- Purpose: hold a small mobile antenna upright on the sloping shoulder of a buoy.
- Datum: the point where the antenna's vertical axis meets the shoulder. The surface there slopes at 21.5° and is domed to a radius of 960 mm.
- Antenna: M8 stud, 9 mm long, with an 11 mm hexagon above it; up to 121 mm tall and 35 g. Its fixed 3 mm lead leaves through the stud.
- The lead must pass into a conduit of 13 mm bore that starts at the datum, square to the surface.
- Shoulder fixings: three M4 rivet nuts, 120° apart at 17.5 mm from the datum, one of them straight down the slope from it. Their flanges are 9 mm wide and 1 mm high.
- Loads: wind, spray and knocks by hand.
- Outdoors all year; 60 needed annually.

An upright boss on a disc tilted by 21.5° is awkward to machine, and 60 a year don't pay for a mould. Printing in PA12 powder gives both directions in one piece, without supports.

The disc is 48 mm across and 5.5 mm thick. Over that width the dome falls away by only 24² / (2 × 960) = 0.3 mm, so a flat underside bedded in sealant will do. Three shallow pockets, 9.8 mm wide and 1.2 mm deep, clear the rivet nuts' flanges.

The boss is 20 mm in diameter and rises 15 mm. A 9.7 mm hole runs right through it. Its upper part takes a 12.7 mm long metal M8 insert, since a thread in nylon would wear with repeated fitting. The rest leaves the lead an open way to the conduit.

The part in CadQuery (millimetres):

```python
"""Antenna mount. A disc that lies on the shoulder, with an upright boss."""

import math
import cadquery as cq

DOME_R = 960
PORT_R = 352
MOUNT_NUT = (4, 6, 9, 19)
NUT_FLANGE = 1
MOUNT_D, MOUNT_T, MOUNT_BOSS, MOUNT_H = 48, 5.5, 20, 15
INSERT_D = 9.7
MOUNT_SCREW_R, MOUNT_SCREW_ANGLES, MOUNT_HOLE = 17.5, (0, 120, 240), 4.5


def polar(r, angle):
    return r * math.cos(math.radians(angle)), r * math.sin(math.radians(angle))


SLOPE = math.degrees(math.asin(PORT_R / DOME_R))
SHOULDER = cq.Plane(cq.Location((0, 0, 0), (0, 1, 0), SLOPE))
MOUNT_SCREW_PLACES = [polar(MOUNT_SCREW_R, a) for a in MOUNT_SCREW_ANGLES]

boss = cq.Workplane("XY").circle(MOUNT_BOSS / 2).extrude(MOUNT_H, both=True)
disc = cq.Workplane(SHOULDER).circle(MOUNT_D / 2).extrude(MOUNT_T)
below = cq.Workplane(SHOULDER).circle(MOUNT_D).extrude(-MOUNT_D)
bore = cq.Workplane("XY").circle(INSERT_D / 2).extrude(2 * MOUNT_H, both=True)
screws = cq.Workplane(SHOULDER).pushPoints(MOUNT_SCREW_PLACES).circle(MOUNT_HOLE / 2).extrude(MOUNT_T)
flanges = (
    cq.Workplane(SHOULDER)
    .pushPoints(MOUNT_SCREW_PLACES)
    .circle(MOUNT_NUT[2] / 2 + 0.4)
    .extrude(NUT_FLANGE + 0.2)
)

result = boss.union(disc).cut(below).cut(bore).cut(screws).cut(flanges)
```
